Inside the short-circuit release of a motor breaker, a plunger is pulled onto a fixed pole piece, which is this part. Heights count from the inner face of the steel arm that carries it.

- The arm is 1.5 mm thick and has a hole of 3.25 mm. The part must stay in it without play, and must not stand out below.
- The plunger is 4.1 mm in diameter. Its face rests at height 7.0 mm, and it must travel 3.5 mm before this part stops it.
- A plastic bobbin surrounds the part, with a bore of 4.28 mm at its narrowest.
- A striker rod of 1.8 mm runs through the middle and must slide freely. Its 4 mm head rests under the arm, drawn up by a 2 N spring.
- The part must carry the coil's flux from arm to plunger.
- It takes the plunger's blow at every short circuit.
- Yearly need: 900,000.

This is a stepped steel bush: pole piece, end stop and passage for the rod. Low-carbon C10C carries flux well and can be cold headed, which suits 900,000 a year. It is headed, pierced and zinc plated.

The upper part is 4.1 mm in diameter, the same as the plunger, and fits inside the bobbin with 0.09 mm to spare at the tightest place. It is 3.5 mm high. From the plunger's rest at 7.0 mm, that leaves the required stroke of 3.5 mm.

Below it, a spigot of 3.3 mm presses into the 3.25 mm hole. It is 1.5 mm long, so it ends flush with the arm and doesn't hold the striker's head off. The shoulder between the two diameters is 0.4 mm wide and passes the plunger's blow into the arm, so the press fit needn't resist it.

The bore is 2.1 mm. It leaves 0.15 mm all round the rod, and a wall of 0.6 mm in the spigot.

The model, in build123d:

```python
"""Fixed core. The arm's inner face, from which heights count, is at Z = 41.8."""

from build123d import *

DRAFT = 0.55
YOKE_Z = 40.3
YOKE_T = 1.5
PLUNGER_D = 4.1
CORE_TOP = 45.3
CORE_SPIGOT = 3.3
CORE_BORE = 2.1
CUT = Mode.SUBTRACT


def rise(sketch, z0, z1, mode=Mode.ADD, draft=None):
    """Extrudes a sketch from z0 to z1. It narrows toward z1 only if over 3 mm long with no draft given, or by the draft given; here that is always 0, so the sides are straight."""
    taper = DRAFT * (abs(z1 - z0) > 3) if draft is None else draft
    solids = extrude(sketch.sketch, abs(z1 - z0), taper=taper, mode=Mode.PRIVATE).solids()
    add([Pos(0, 0, z0) * (s if s.center().Z * (z1 - z0) > 0 else s.mirror(Plane.XY)) for s in solids], mode=mode)


def disc(d, z0, z1, at=(0, 0), mode=Mode.ADD, draft=0):
    """A round boss or hole along Z."""
    with BuildSketch() as s:
        circles(d, at)
    rise(s, z0, z1, mode, draft)


def circles(d, *centres, mode=Mode.ADD):
    with Locations(*centres):
        Circle(d / 2, mode=mode)


with BuildPart() as p:
    disc(PLUNGER_D, YOKE_Z + YOKE_T, CORE_TOP)
    disc(CORE_SPIGOT, YOKE_Z, CORE_TOP)
    disc(CORE_BORE, YOKE_Z, CORE_TOP, mode=CUT)

result = p.part
```
